The left ear of a toy puppy stands out farthest at the top and side, so it often meets the floor first in a fall and is what a child grabs.

Requirements:
- It mounts on a hard white root already fixed in the head. The root is a dome 17 mm across and 3 mm high. On it stands a blade 3.4 mm thick and 8.6 mm wide, from 1.5 mm outward of the dome's middle to 7.1 mm toward the crown. Its tip is 10 mm above the dome's rim plane. At 7 mm a barb stands out 0.8 mm on each broad side.
- It is pushed on by hand, without glue, and must not turn.
- It stays clear of the head's curved skin round the root.
- It should look like an upright puppy's ear with a hollow front.
- Pull test: 70 N for ten seconds.
- Fall: 0.8 m on to a hard floor, without breaking or hurting anyone.
- Needed: 100,000 a year.

A hard ear would snap or pass the blow to its root, so this one is flexible: a polyurethane TPE (TPU) of 95 Shore A. Warmed, it stretches over the barbs by hand, and it closes behind them.

The socket copies the blade and barbs with 0.05 mm of room all round, and the flat blade keeps the ear from turning. The foot is hollowed to sit on the dome, and it stays 0.5 mm off the head's skin so that it does not rub.

The ear is about 50 mm tall. Its front is a deep dish that leaves roughly 3 mm of back, with a raised inner fold standing in it. The dish gives the look and also removes a thick lump that would sink as it cools. Two core holes, about 3 mm wide at the mouth and 2 mm at the end, run into the foot beside the socket. A slide in the mould forms the foot and socket. It is drawn last, while the ear is still warm and free to stretch off the slide's barbs.

The pull sets the grade. Two barbs offer about 13 mm², so 70 N presses on the TPE with about 5 MPa. A soft TPE of 60 Shore A is stretched to twice its length by about 2 MPa, so an ear of that would probably slip off the barbs before 70 N. A common styrene TPE of 90 Shore A is stretched as far by about 5 MPa, which leaves nothing in hand. The TPU takes about 10 MPa, twice what the barbs put on it, and their square undersides do not wedge the socket open, so the ear should stay on.

The price is a harder push. The ear is warmed to about 60 °C and its socket wetted with soapy water before it goes on. A firmer ear also passes more of a blow to its root. The push by hand, the pull on a cooled, dry ear and the fall must all be tested before ears are made in number.

The part in CadQuery (millimetres):

```python
"""Left ear, drawn in its place on the dog: the nose points to -x, the dog's left is -y, and z = 0 is the floor.

ROOT has its origin at the middle of the dome's rim plane, and its z runs up the blade.
"""

import math
import cadquery as cq

SIDE = cq.Plane.named("XZ")                      # sketches in (x, z); heights run to the dog's left
DRAFT = 1.0
PLAY = 0.1
HEAD_OUTLINE = ((43, 93), (30, 121), (2, 136), (-27, 133), (-45, 111), (-52, 78), (-44, 50), (-20, 38), (12, 41), (36, 63))
HEAD = (HEAD_OUTLINE, (10, 72, 50), 2.07)
EAR_AT, EAR_YAW, EAR_LEAN = (13.5, -40, 125), math.radians(32), math.radians(15)
EAR = (((21, -8), (23.5, 13), (17, 28), (4, 25.5), (-10, 15.5), (-19.5, 3), (-20, -7), (-25, -24), (-10, -31), (0, -26), (8.5, -27.5), (15.5, -19)), (-9, -14, 6.5, 11), 2.4)
EAR_DISH = (((17.7, -4), (19.3, 12), (15.5, 25), (6.7, 21.4), (-6.6, 12.6), (-15.4, -1.6), (-24, -22), (-4, -25), (10, -17)), (-3, -8, 14.6), 2.9)
TRAGUS = ((-2, -18), (2.5, -10), (4, -5), (7.5, -0.5), (3.5, 1), (0.5, 1.5), (3, 7), (1.5, 14), (-3, 9), (-9, 3), (-16, -3), (-14, -14))
DISH_RIM, DISH_DRAFT, TRAGUS_TOP = 6.8, 8, -2.6
EAR_CORES = ((-15, 3.5, 15), (15.5, 3, 7))   # (along, ahead, tip) on the root
ROOT_AT = (15.5, -33.3, 114)
ROOT_D = 17
ROOT_BULGE = 3.0
BLADE_ALONG = (-1.5, 7.1)
BLADE_THICK = 3.4
BLADE_TIP = 10
BARB_AT = 7
BARB = 0.8                                       # a pull of 70 N presses on the ear with 5 MPa here, hence TPU of 95 Shore A


def tan(degrees):
    return math.tan(math.radians(degrees))


def spline_points(poles, steps=6):
    """Points along the closed cubic spline with these poles."""
    points = []
    for i in range(len(poles)):
        near = [cq.Vector(poles[(i + j - 1) % len(poles)]) for j in range(4)]
        for t in (k / steps for k in range(steps)):
            shares = ((1 - t) ** 3, 3 * t ** 3 - 6 * t * t + 4, 3 * (t + t * t - t ** 3) + 1, t ** 3)
            points.append(sum((p * (s / 6) for p, s in zip(near, shares)), cq.Vector()))
    return points


def outline(poles, out=0.0):
    """The wire along that spline (poles anticlockwise), grown by out."""
    p = spline_points(poles)
    grown = [p[i] + (p[(i + 1) % len(p)] - p[i - 1]).cross(cq.Vector(0, 0, 1)).normalized() * out for i in range(len(p))]
    return cq.Wire.assembleEdges([cq.Edge.makeSpline(grown, periodic=True)])


def surface(form, lean=0.0):
    """A function that gives the form's point in a direction from the foot of its crown."""
    poles, (cx, cy, height, *depth), full = form
    rim = sorted((math.atan2(p.y - cy, p.x - cx), math.hypot(p.x - cx, p.y - cy)) for p in spline_points(poles, 60))
    angles, radii = zip((rim[-1][0] - math.tau, rim[-1][1]), *rim, (rim[0][0] + math.tau, rim[0][1]))
    mean = sum(radii) / len(radii)

    def point(way):
        dx, dy, dz = way.toTuple()
        angle = math.atan2(dy, dx)
        i = next((i for i, a in enumerate(angles) if a > angle), len(angles) - 1)
        across = math.hypot(dx, dy) / (radii[i - 1] + (radii[i] - radii[i - 1]) * (angle - angles[i - 1]) / (angles[i] - angles[i - 1]))
        up = dz / (depth[0] if depth and dz < 0 else height)
        draft = full * lean * height / mean * up / math.hypot(across, up)
        reach = (across ** full * (1 + draft) + abs(up) ** full) ** (-1 / full)
        return cq.Vector(cx + dx * reach, cy + dy * reach, dz * reach)
    return point


def skin_point(point, way, out=0.0):
    """The point that lies out above the surface in that direction, and the normal there."""
    way = way.normalized()
    u = way.cross(cq.Vector(0.3, 0.5, 0.81) if abs(way.z) < 0.5 else cq.Vector(1, 0, 0)).normalized() * 0.01
    v = way.cross(u)
    normal = (point(way + u) - point(way - u)).cross(point(way + v) - point(way - v)).normalized()
    return point(way) + normal * out, normal


def dome(form, out=0.0, past=0.0, toward=(0, 0, 1), lean=tan(DRAFT)):
    """The solid under a form, grown by out and continued by past below its base; toward picks another half of the whole body."""
    poles, (cx, cy, height, *_), _ = form
    size = [(max(p[i] for p in poles) - min(p[i] for p in poles)) / 2.2 for i in (0, 1)] + [height]
    base, cells = cq.Plane((cx, cy, 0), normal=toward), 36
    point = surface(form, lean)
    grid = []
    for u in (1.22 * (2 * i / cells - 1) for i in range(cells + 1)):
        grid.append([])
        for v in (1.22 * (2 * j / cells - 1) for j in range(cells + 1)):
            tilt, turn = math.hypot(u * math.sqrt(1 - 0.14 * v * v), v * math.sqrt(1 - 0.14 * u * u)) * math.pi / 2, math.atan2(v, u)
            way = (base.xDir * math.cos(turn) + base.yDir * math.sin(turn)) * math.sin(tilt) + base.zDir * math.cos(tilt)
            grid[-1].append(skin_point(point, cq.Vector(*(w * s for w, s in zip(way.toTuple(), size))), out)[0])
    sheet = cq.Face.makeSplineApprox(grid, tol=0.02, minDeg=3)
    block = cq.Solid.makeBox(300, 300, 150 + past, cq.Vector(-150, -150, -past)).moved(base.location)
    return smaller(block, sheet)


def smaller(solid, sheet):
    """The smaller of the two solids into which a sheet cuts a solid."""
    return min(solid.split(sheet).Solids(), key=lambda s: s.Volume())


def flared(poles, start, end, angle, out=0.0):
    """A spline outline drawn from height start to end; it grows on the way by the draft angle."""
    rims = [outline(poles, out + abs(h - start) * tan(angle)).moved(cq.Location(cq.Vector(0, 0, h))) for h in (start, end)]
    return cq.Solid.makeLoft(rims, True)


EAR_PLANE = cq.Plane(
    EAR_AT,
    (math.sin(EAR_YAW), -math.cos(EAR_YAW), 0),
    (-math.cos(EAR_LEAN) * math.cos(EAR_YAW), -math.cos(EAR_LEAN) * math.sin(EAR_YAW), math.sin(EAR_LEAN)),
)


def root_plane():
    """The plane that touches the head near ROOT_AT."""
    way = SIDE.toLocalCoords(cq.Vector(ROOT_AT)) - cq.Vector(*HEAD[1][:2], 0)
    origin, normal = (SIDE.toWorldCoords(v) for v in skin_point(surface(HEAD), way))
    return cq.Plane(origin, EAR_PLANE.zDir.cross(normal), normal)


ROOT = root_plane()                              # x runs along the ear's foot, y ahead


def ear_blade(out=0.0):
    """The ear root's blade, with a barb along each side, grown by out."""
    half, barb = BLADE_THICK / 2 + out, BARB_AT - out
    side = [(half, -1), (half, barb), (half + BARB, barb), (half + BARB, BARB_AT + 0.5), (half - 0.6, BLADE_TIP + 4 * out)]
    side += [(-y, z) for y, z in reversed(side)]
    back, front = BLADE_ALONG
    plan = [(back, 0), (back + 0.3, -4), (front - 0.3, -4), (front, 0), (front - 0.3, 4), (back + 0.3, 4)]
    length = cq.Workplane(ROOT).workplane(offset=-1).polyline(plan).close().offset2D(out, "intersection").extrude(13)
    return (
        cq.Workplane(cq.Plane(ROOT.origin, ROOT.yDir, ROOT.xDir))
        .polyline(side).close()
        .extrude(10, both=True)
        .intersect(length)
    )


def root_dome():
    """The ball whose cap is the ear root's dome."""
    radius = (ROOT_D ** 2 / 4 + ROOT_BULGE ** 2) / (2 * ROOT_BULGE)
    centre = ROOT.origin + ROOT.zDir * (ROOT_BULGE - radius)
    return cq.Workplane(cq.Plane(centre, ROOT.zDir * -1, ROOT.xDir * -1)).sphere(radius)


def ear_dish():
    """The hollow of the ear, around the tragus."""
    dish = dome(EAR_DISH, lean=tan(DISH_DRAFT)).mirror("XY").moved(cq.Location(cq.Vector(0, 0, DISH_RIM)))
    tragus = flared(TRAGUS, TRAGUS_TOP, -9, 14, -0.6)
    return cq.Workplane(obj=dish.moved(EAR_PLANE.location)).cut(cq.Workplane(obj=tragus.moved(EAR_PLANE.location)))


def ear_core(along, ahead, tip):
    """A round core that grows from its tip toward the head by the draft angle."""
    long = tip + 5
    core = cq.Solid.makeCone(1, 1 + long * tan(2 * DRAFT), long, cq.Vector(along, ahead, tip), cq.Vector(0, 0, -1))
    return cq.Workplane(obj=core.moved(ROOT.location))


def make_left_ear():
    ear = cq.Workplane(obj=dome(EAR, 0, 1, (0.75, 0.66, 0), 0).moved(EAR_PLANE.location))
    ear = ear.cut(ear_dish())
    for core in EAR_CORES:
        ear = ear.cut(ear_core(*core))
    ear = ear.cut(cq.Workplane(obj=dome(HEAD, 0.5).moved(SIDE.location)))
    return ear.cut(root_dome()).cut(ear_blade(PLAY / 2))


result = make_left_ear()
```
